A jar's latch lever needs its pivot. The lever is a channel with two cheeks, each 1 mm thick, 21 mm apart over their outer faces. One has a 3.2 mm hole, the other a 2.5 mm hole in line with it. Between them, two wire eyes of 3.4 mm bore, centred 6.5 mm either side of the middle, carry the pivot on the jar.

The lever swings through 167° by hand and must never bind, so the cheeks may not be pinched together. When the shut lever is slapped, the pivot sees about 155 N across it, shared by the two eyes. A wire loop swings past both ends; its legs are 12.8 mm from the middle, so nothing may reach that far. The pivot is fitted once and never removed. It gets wet daily. 200,000 a year.

Different holes in the two cheeks allow a shouldered rivet. The shank is 3 mm thick, with 0.4 mm of play in the eyes. Its bending stress is low: 77.5 N × 3.5 mm / 2.65 mm³ = 102 MPa.

At the small hole the shank steps down to a 2.4 mm tenon. The shoulder backs the cheek from inside while the tenon's end is rolled over outside, so the rolling force cannot close the channel. A 1.6 mm bore in that end lets it roll with little force, into a rim 3.8 mm across and 0.5 mm high. The other end has a 4.5 mm head, with 0.5 mm left free under it so that this cheek is not pinched.

The head is only 0.9 mm high and ends 11.9 mm from the middle, 0.9 mm short of the loop's leg. I have it cold headed from 304 wire in two blows, which suits a small stepped part at this volume, then tumbled and passivated.

The part in FreeCAD (millimetres):

```python
"""Pin. A shouldered, semi-tubular rivet, from the outer face of the cheek on which its rim is rolled."""

import FreeCAD as App
import Part
from FreeCAD import Vector

PIN_D = 3
HEAD_D = 4.5
HEAD_H = 0.9
HEAD_GAP = 0.5
TENON_D = 2.4
TENON_BORE = 1.6
RIM_D = 3.8
RIM_H = 0.5
STRIP = 1
LEVER_W = 21

rim = Part.makeCylinder(RIM_D / 2, RIM_H, Vector(0, 0, -RIM_H))
tenon = Part.makeCylinder(TENON_D / 2, STRIP)
shank = Part.makeCylinder(PIN_D / 2, LEVER_W + HEAD_GAP - STRIP, Vector(0, 0, STRIP))
head = Part.makeCylinder(HEAD_D / 2, HEAD_H, Vector(0, 0, LEVER_W + HEAD_GAP))
bore = Part.makeCylinder(TENON_BORE / 2, 2 * RIM_H, Vector(0, 0, -RIM_H))

pin = rim.multiFuse([tenon, shank, head]).cut(bore)

top = max(pin.Faces, key=lambda f: f.CenterOfMass.z)
pin = pin.makeFillet(HEAD_H / 2, top.Edges)
bottom = min(pin.Faces, key=lambda f: f.CenterOfMass.z)
pin = pin.makeFillet(0.8 * RIM_H, bottom.Edges)

result = pin
Part.show(result)
```
